On a laser welding table we want an upright, square face to clamp work against. It bolts to the table, which has M8 threads at 50 mm pitch. Three of them are free for it, in a row 90 mm behind the upright face, one at the middle and one 50 mm to each side.

Customers' clamps need M10 threads and through slots at 50 mm pitch across the face. A stop strap is held by an M6 screw in the left end, 8 mm behind the face and 190 mm above the table. Four M6 x 16 screws go into the wall from the back, 98 mm above the table, 25 and 75 mm to each side of the middle. Two spare M6 threads go through it 160 mm above the table, 128 mm to each side. Work weighs up to 20 kg, its centre 100 mm in front of the face. A swinging chuck comes within 5 mm of the face, so nothing may stand proud of it. A slide passes 222 mm behind. Heat and spatter are daily business. 60 a year.

Slots, ribs and a heavy base in one stable piece suggest cast iron. Sand casting with one pattern fits 60 a year, and a welded angle would pull out of square.

It is 300 mm long, 212 mm high and 161 mm deep. The base is 20 mm thick. The wall grows from 17 mm at the top to about 20 mm at the base, because its back has 1 degree of draft. Two 12 mm webs brace it, set 4 mm in so that the ends can be milled clear of them.

The wall has five slots of 20 x 146 mm, with eight M10 threads between them. The work's 20 N m on the 200 mm of wall left between the slots gives about 2 MPa.

The base has 16 mm slots over the table's threads, bridged by thick washers. Four M6 holes get 13 mm spot faces, so screw heads sit square on the leaning back. Outer faces are milled and the rest is painted.

CAD program (CadQuery, mm):

```python
"""Angle plate."""

import math
import cadquery as cq


def both(*sizes):
    return [side * size for size in sizes for side in (-1, 1)]


def grid(ys, zs):
    return [(y, z) for y in ys for z in zs]


PITCH = {3: 0.5, 4: 0.7, 5: 0.8, 6: 1, 8: 1.25, 10: 1.5, 12: 1.75}
CORE = {3: 2.5, 4: 3.3, 5: 4.2, 6: 5, 8: 6.8, 10: 8.5, 12: 10.2}
THREAD = {3: 8, 4: 9, 5: 12, 6: 13, 8: 18}  # usual depth of a blind thread
ANGLE_L, ANGLE_W, ANGLE_H = 300, 161, 212
ANGLE_BASE, ANGLE_WALL = 20, 17
WEB_T, WEB_INSET, WEB_TOE = 12, 4, 130
WEB_TOP, DRAFT, CAST_R = 165, 1, 3
WALL_SLOTS = range(-100, 101, 50)
WALL_SLOT, WALL_SLOT_Z = (146, 20), 113
WALL_HOLES = range(-75, 76, 50)
WALL_ROWS, WALL_STUD_Z = [53, 160], 98
STUD_SEAT_D, STUD_SEAT_WALL = 13, 17.5  # spot faces under the heads of the M6 screws, and the wall that they leave
STUD_SEATS = grid(WALL_HOLES, [WALL_STUD_Z])
WALL_SPARES = both(128)
BASE_SLOT_W = 16
BASE_SLOTS = [(-130, y, 76, 90) for y in both(70)] + [(-90, y, 76, 90) for y in both(78)] + [(-108, 0, 60, 0)]
STRAP_W = 40
STRAP_HOLE = 8


def drilled(points, d, depth, x=0):
    """Drills for the wall, running inwards from x."""
    return cq.Workplane("YZ", origin=(x, 0, 0)).pushPoints(points).circle(d / 2).extrude(-depth)


def tapped(body, plane, m):
    """A blind thread, with the tap drill three pitches further."""
    thread = plane.circle(m / 2).extrude(-THREAD[m])
    core = plane.circle(CORE[m] / 2).extrude(-(THREAD[m] + 3 * PITCH[m]))
    return body.cut(thread).cut(core)


def angle_web(side):
    """One of the two cast webs, drafted on both faces."""
    outline = (
        cq.Workplane("XZ")
        .polyline([(-WEB_TOE, ANGLE_BASE), (-ANGLE_WALL, ANGLE_BASE), (-ANGLE_WALL, WEB_TOP)])
        .close()
        .extrude(ANGLE_L, both=True)
    )
    return (
        cq.Workplane("XY", origin=(-WEB_TOE / 2, side * (ANGLE_L / 2 - WEB_INSET - WEB_T / 2), ANGLE_BASE))
        .rect(2 * WEB_TOE, WEB_T)
        .extrude(WEB_TOP, taper=DRAFT)
        .intersect(outline)
    )


# The L of the casting
lean = math.tan(math.radians(DRAFT))
corner = (-ANGLE_WALL - lean * (ANGLE_H - ANGLE_BASE), ANGLE_BASE)
angle = (
    cq.Workplane("XZ")
    .polyline([(0, 0), (0, ANGLE_H), (-ANGLE_WALL, ANGLE_H), corner, (-ANGLE_W, ANGLE_BASE), (-ANGLE_W, 0)])
    .close()
    .extrude(ANGLE_L / 2, both=True)
    .edges(cq.selectors.NearestToPointSelector((corner[0], 0, corner[1])))
    .fillet(2 * CAST_R)
)

# Webs, with cast fillets where their flanks meet the base and the wall
angle = (
    angle.union(angle_web(-1))
    .union(angle_web(1))
    .faces()
    .filter(lambda face: abs(face.normalAt().y) > 0.99 and abs(face.Center().y) < ANGLE_L / 2 - 1)
    .edges()
    .filter(lambda edge: edge.Length() < WEB_TOP - ANGLE_BASE)
    .fillet(CAST_R)
)

# Slots
angle = angle.cut(
    cq.Workplane("YZ")
    .pushPoints([(y, WALL_SLOT_Z) for y in WALL_SLOTS])
    .slot2D(*WALL_SLOT, angle=90)
    .extrude(-2 * ANGLE_WALL)
)
for x, y, length, turn in BASE_SLOTS:
    angle = angle.cut(cq.Workplane("XY").center(x, y).slot2D(length, BASE_SLOT_W, angle=turn).extrude(ANGLE_BASE))

# Holes
angle = (
    angle.cut(drilled(grid(WALL_HOLES, WALL_ROWS), 10, 2 * ANGLE_WALL))
    .cut(drilled(STUD_SEATS + grid(WALL_SPARES, WALL_ROWS[1:]), 6, 2 * ANGLE_WALL))
    .cut(drilled(STUD_SEATS, STUD_SEAT_D, ANGLE_WALL, x=-STUD_SEAT_WALL))
)
angle = tapped(angle, cq.Workplane("XZ", origin=(-STRAP_HOLE, -ANGLE_L / 2, ANGLE_H - STRAP_W / 2 - 2)), 6)

result = angle
```
